Could you do the large driven wheel for our 0 gauge toy engine? It should look like a spoked locomotive wheel from outside.

The axle lies 14.7 mm above the rail. Wheels are 27.7 mm back to back, flanges 1.55 to 1.65 mm thick and at most 2.41 deep, and the whole wheel at least 6.99 wide. The axle's end is a knurled seat, 2.58 mm across, from a shoulder 12.15 mm off the engine's middle out to 23.25 mm; the wheel must seat against that shoulder. The frame plate's outer face is at 12.0 mm. A brake shoe 1.2 mm thick, lying 14.0 to 15.2 mm from the middle, presses on the flange's rim at 17 mm radius with up to 3 N. Each wheel passes on about 7 N mm. Two per engine, so 16,000 a year.

Turning and piercing 16,000 spoked wheels would be slow, so the wheel is die-cast in zinc, and only the bore is drilled and reamed. The die parts at the flange's rim, and everything tapers away from there: hub, rim and spoke gaps.

The flange is 1.6 mm thick and 2.3 deep, at 17 mm radius, with a round edge for the shoe. The tread starts at 14.7 mm radius and drops 0.7 mm toward the outer face. The wheel is 9.2 mm wide.

At the back the hub stands out 1.7 mm. That brings it to the axle's shoulder, 0.15 mm clear of the frame plate, and makes the 2.5 mm bore 10.9 mm long, a good length for the press fit. Six spokes, 4.6 mm wide at the back, narrow to 3 mm at the front near the rim. The outer face is dished 5 mm deep at the hub, which keeps the casting from being solid there and gives the spokes their look.

The model, in CadQuery:

```python
"""Driving wheel. z = 0 is the back of the flange, 13.85 mm from the engine's middle; z points outward."""

import math
import cadquery as cq

FLANGE_T = 1.6
FLANGE_DEPTH = 2.3
WHEEL_W = 9.2
DRIVER_R = 17
TREAD_CONE, RIM_LAND, DISH = 0.7, 0.9, 5
HUB_R, HUB_BACK, HUB_DRAFT, WHEEL_BORE = 2.8, 1.7, 0.2, 2.5
DRIVER_SPOKES, SPOKE_BACK, SPOKE_FRONT, GAP_BACK_R, GAP_FRONT_R = 6, 4.6, 3, 10.8, 12.7


def around(r, angle, about=(0, 0)):
    return about[0] + r * math.cos(math.radians(angle)), about[1] + r * math.sin(math.radians(angle))


def wheel_blank(r):
    tread = r - FLANGE_DEPTH
    face, hub = tread - TREAD_CONE, HUB_R + HUB_DRAFT
    flange = [(r - FLANGE_T / 2, FLANGE_T), (r, FLANGE_T / 2), (r - FLANGE_T / 2, 0)]
    blank = (
        cq.Workplane("XZ")
        .moveTo(*flange[2])
        .polyline(
            [(hub, 0), (HUB_R, -HUB_BACK), (WHEEL_BORE / 2, -HUB_BACK), (WHEEL_BORE / 2, WHEEL_W), (HUB_R - HUB_DRAFT, WHEEL_W),
             (hub, WHEEL_W - DISH), (face - RIM_LAND, WHEEL_W), (face, WHEEL_W), (tread, FLANGE_T), flange[0]],
            includeCurrent=True,
        )
        .threePointArc(flange[1], flange[2])
        .close()
        .revolve(360, (0, 0, 0), (0, 1, 0))
    )
    # the root of the flange and both ends of the hub's widest circle
    return (
        blank.edges("%CIRCLE")
        .filter(lambda e: min(abs(e.radius() - tread), abs(e.radius() - hub)) < 1e-3)
        .fillet(0.6)
    )


def spoke_gap(spoke, rim):
    """The opening between two of the driver's spokes."""
    half = 180 / DRIVER_SPOKES
    tip = (spoke / 2 / math.sin(math.radians(half)), 0)
    side = math.sqrt(rim**2 - spoke**2 / 4) - spoke / 2 / math.tan(math.radians(half))
    upper, lower = around(side, half, tip), around(side, -half, tip)
    return (
        cq.Sketch()
        .segment(upper, tip)
        .segment(tip, lower)
        .arc(lower, (rim, 0), upper)
        .assemble()
        .vertices()
        .fillet(1)
    )


gap = (
    cq.Workplane("XY")
    .placeSketch(
        spoke_gap(SPOKE_BACK, GAP_BACK_R),
        spoke_gap(SPOKE_FRONT, GAP_FRONT_R).moved(cq.Location(cq.Vector(0, 0, WHEEL_W))),
    )
    .loft()
)

part = wheel_blank(DRIVER_R)
for i in range(DRIVER_SPOKES):
    part = part.cut(gap.rotate((0, 0, 0), (0, 0, 1), i * 360 / DRIVER_SPOKES))

result = part
```
